- Needed: 40,000 a year, two on each robot mower, to carry the front rollers.
- Datum: the swivel axis, upright; z from the ground, y rearward.
- Steel swivel stem: 7.85 mm, its lower end at z 64. It must never come loose from the fork.
- The chassis rests on the fork through a bush flange, 15 mm across, at z 73.5.
- Roller: 65 mm across and 30 wide, on a 6 mm axle at y 20, z 32.5. The axle has a 10 mm head on one side and a clip on the other.
- Everything must turn freely within 55 mm of the swivel axis.
- Worst load 67 N at the roller, plus knocks from stones and edges.
- Wet grass, mud, sun.

The joint with the stem matters most, so the fork is moulded round it and nothing is pressed or glued. PA6-GF30 is tough enough for knocks and shrinks tightly onto the steel.

A boss of about 14.4 mm surrounds the stem from z 63.5 to 73.5, where its top carries the bush. Its lower end hangs into the roller's space but clears the roller by 1 mm, which gives the stem the longest grip that fits.

The two legs are 4.4 mm thick at the crown and about 3.6 at the axle, because both faces taper for the mould. The gap between them opens downward, from 30.8 to about 31.5 mm at the axle, so the 30 mm roller turns freely and mud falls out. The crown's underside is 3 mm above the roller.

Seen from the side, the legs lean back to the axle. The axle holes are 6.1 mm and are cored by pins from both sides.

The model, in FreeCAD:

```python
"""Caster fork."""

import math
import FreeCAD as App
import Part
from FreeCAD import Vector


def tan(degrees):
    return math.tan(math.radians(degrees))


def peg(d, root, tip, draft=1.0):
    """A round boss or core pin, d across at its tip and wider toward its root."""
    height = abs(tip - root)
    return Part.makeCone(d / 2 + height * tan(draft), d / 2, height, Vector(0, 0, root), Vector(0, 0, tip - root))


def turned(profile):
    """The solid of revolution of an outline of (radius, height)."""
    points = [Vector(r, 0, z) for r, z in profile]
    face = Part.Face(Part.makePolygon(points + points[:1]))
    return face.revolve(Vector(0, 0, 0), Vector(0, 0, 1), 360)


def frame(x0, x1, y0, y1, r, z, grow=0.0):
    """A level rectangle with round corners, grown all round."""
    centres = [(x1 - r, y1 - r), (x0 + r, y1 - r), (x0 + r, y0 + r), (x1 - r, y0 + r)]
    arcs = [Part.makeCircle(r + grow, Vector(x, y, z), Vector(0, 0, 1), 90 * i, 90 * i + 90) for i, (x, y) in enumerate(centres)]
    edges = []
    for arc, following in zip(arcs, arcs[1:] + arcs[:1]):
        edges += [arc, Part.makeLine(arc.Vertexes[-1].Point, following.Vertexes[0].Point)]
    return Part.Wire(edges)


def pad(x0, x1, y0, y1, r, root, tip, draft=1.0):
    """A block with these sizes at its root, and narrower toward its tip."""
    return Part.makeLoft([frame(x0, x1, y0, y1, r, root), frame(x0, x1, y0, y1, r, tip, -abs(tip - root) * tan(draft))], True, True)


ROLLER_R = 32.5
TRAIL = 20
CASTER_AXLE_D = 6
FORK_TOP, FORK_IN, FORK_OUT, FORK_BOSS = 71.5, 15.4, 19.8, 73.5
STEM_D = 7.85
STEM_LOW = 64
STEM_TOP = 103

profile = [(-12, FORK_TOP), (-11.8, 60), (-7, 60), (TRAIL - 6.5, ROLLER_R - 6.5), (TRAIL - 3, ROLLER_R - 8.5), (TRAIL + 7.5, ROLLER_R - 8.5), (TRAIL + 8.5, FORK_TOP)]
points = [Vector(-FORK_OUT - 1, y, z) for y, z in profile]
fork = Part.Face(Part.makePolygon(points + points[:1])).extrude(Vector(2 * (FORK_OUT + 1), 0, 0))
fork = fork.common(pad(-FORK_OUT, FORK_OUT, -12.6, 40, 5, FORK_TOP, 20, 0.6))
fork = fork.cut(pad(-FORK_IN, FORK_IN, -9, 45, 2, FORK_TOP - 3.5, 20, -0.6))
fork = fork.multiFuse([peg(14.4, FORK_TOP, STEM_LOW - 0.5), peg(14.4, FORK_TOP, FORK_BOSS)]).removeSplitter()

# the stem's seat, with a smaller hole through the floor below it
r = STEM_D / 2  # knurled inside the fork, and drawn plain
fork = fork.cut(turned([(0, STEM_LOW - 0.5), (r - 0.5, STEM_LOW - 0.5), (r - 0.5, STEM_LOW), (r, STEM_LOW + 0.5), (r, STEM_TOP), (0, STEM_TOP)]))

# the axle's hole, through both arms
fork = fork.cut(Part.makeCylinder((CASTER_AXLE_D + 0.1) / 2, 50, Vector(-25, TRAIL, ROLLER_R), Vector(1, 0, 0)))

result = fork.removeSplitter().Solids[0]
Part.show(result)
```
